The wrist's spur gears lie under a thin sheet plate, and this lid goes on top of it. It also carries the outer end of a pinion shaft.

Origin: the bend axis, on the plate's outer face; x forward, z outward. The shaft's bearing, 10 × 19 × 5, stands at (70, 0) from z = 1 to 6. It takes about 400 N at peak, and the lid must never press on it endwise. M3 threads lie at (54, 25), (93, 21), (92, -28), (64, -80), (33, -66) and (44, -23), with 3 mm dowels at (79, -46) and (48, -44). The plate must be pressed down evenly, as grease is behind it.

A reducer 84 across stands round the origin from z = 1.5, and the forearm sweeps past at z = 16. Spatter lands here. 400 a year.

Because it holds a bearing, this is a structural piece: milled from 6061-T6 plate, tumbled and painted.

The bearing seat is 19.01 across, so the standing ring slides in. It is 6.15 deep, which leaves 0.15 behind the ring, so the lid can't load it endwise. A 15 mm relief behind that keeps the shaft's end clear. The two dowels hold the seat in line with the shaft; the screws, in clearance holes, can't.

The lid is 11 thick, 5 short of the forearm. Its outline runs round two lobes that cover all six screws, so it clamps the plate over the grease. An arc of radius 45 clears the reducer by 3.

Each screw sits in a notch 6.4 wide, open to the side, with its seat at 6.5. The M3 heads end at 9.5, below the top face, whose edge is rounded by 4.

CAD program (CadQuery, mm):

```python
"""Gear lid."""

import math
import cadquery as cq

CLEAR = {3: 3.4, 4: 4.5, 5: 5.5, 6: 6.6, 8: 9, 10: 11, 16: 18}
POINT = 0.182
SLIP = 0.005
TWIST_MODULE = 1
TWIST_SHAFT = 17
TWIST_IDLER = 36
TWIST_WHEEL = 51
IDLER_X = TWIST_MODULE * (TWIST_SHAFT + TWIST_IDLER) / 2
PINION_X = IDLER_X + TWIST_MODULE * (TWIST_IDLER + TWIST_WHEEL) / 2
END_FLOAT = 0.15  # the lid's seat is deeper by this, so that the lid never presses on the crown pinion's bearings
LOBES, LID_HEIGHT, LID_EDGE, LID_RELIEF = [(PINION_X + 1, 2, 33), (57, -53, 34)], 11, 4, 45
LID_SCREWS, LID_DOWELS = [(54, 25), (93, 21), (92, -28), (64, -80), (33, -66), (44, -23)], [(79, -46), (48, -44)]
LID_NOTCH, LID_NOTCHES = 6.4, (126, 41, -14, -75, 208, 152)  # each screw sits in a notch that opens that way


def rim(circle, angle):
    """The point of a circle (x, y, r) at an angle in radians."""
    x, y, r = circle
    return (x + r * math.cos(angle), y + r * math.sin(angle))


def belt_line(first, second):
    """The outline of a band laid anticlockwise round two circles (x, y, r)."""
    dx, dy = second[0] - first[0], second[1] - first[1]
    along = math.atan2(dy, dx)
    normal = math.acos((first[2] - second[2]) / math.hypot(dx, dy))
    return (
        cq.Workplane("XY")
        .moveTo(*rim(first, along - normal))
        .lineTo(*rim(second, along - normal))
        .threePointArc(rim(second, along), rim(second, along + normal))
        .lineTo(*rim(first, along + normal))
        .threePointArc(rim(first, along + math.pi), rim(first, along - normal))
        .close()
    )


def blind(d, depth, core, deep, point=POINT):
    """A blind hole upwards from z = 0, with a drilled core below its fit."""
    return (
        cq.Workplane("XZ")
        .polyline([(0, 0), (d / 2, 0), (d / 2, depth), (core / 2, depth), (core / 2, deep), (0, deep + point * core)])
        .close()
        .revolve(360, (0, 0), (0, 1))
    )


relief = cq.Workplane(cq.Plane((0, 0, 0), (-1, 0, 0), (0, 0, 1))).circle(LID_RELIEF).extrude(LID_HEIGHT)

lid = (
    belt_line(*LOBES)
    .extrude(LID_HEIGHT)
    .cut(relief)
    .edges("|Z")
    .filter(lambda e: abs(math.hypot(e.Center().x, e.Center().y) - LID_RELIEF) < 0.01)
    .fillet(8)
    .faces(">Z")
    .edges()
    .fillet(LID_EDGE)
)

# With a lead-in, it is a fit.
bearing = cq.Workplane("XY", origin=(PINION_X, 0, 0))
lid = (
    lid.cut(bearing.circle(19 / 2 + SLIP).extrude(6 + END_FLOAT))
    .faces("<Z")
    .edges(cq.selectors.NearestToPointSelector((PINION_X, 0, 0)))
    .chamfer(0.3)
)
lid = lid.cut(cq.Workplane("XY", origin=(PINION_X, 0, 0)).circle(15 / 2).extrude(7.5))

for x, y in LID_DOWELS:
    lid = lid.cut(blind(3 + 0.02, 5, 3 - 0.2, 5 + 1).translate((x, y, 0)))

for (x, y), angle in zip(LID_SCREWS, LID_NOTCHES):
    notch = (
        cq.Workplane("XY")
        .center(6, 0)
        .slot2D(12 + LID_NOTCH, LID_NOTCH)
        .extrude(5)
        .rotate((0, 0, 0), (0, 0, 1), angle)
        .translate((x, y, LID_HEIGHT - 4.5))
    )
    lid = lid.cut(notch)

lid = lid.cut(cq.Workplane("XY").pushPoints(LID_SCREWS).circle(CLEAR[3] / 2).extrude(LID_HEIGHT))

result = lid
```
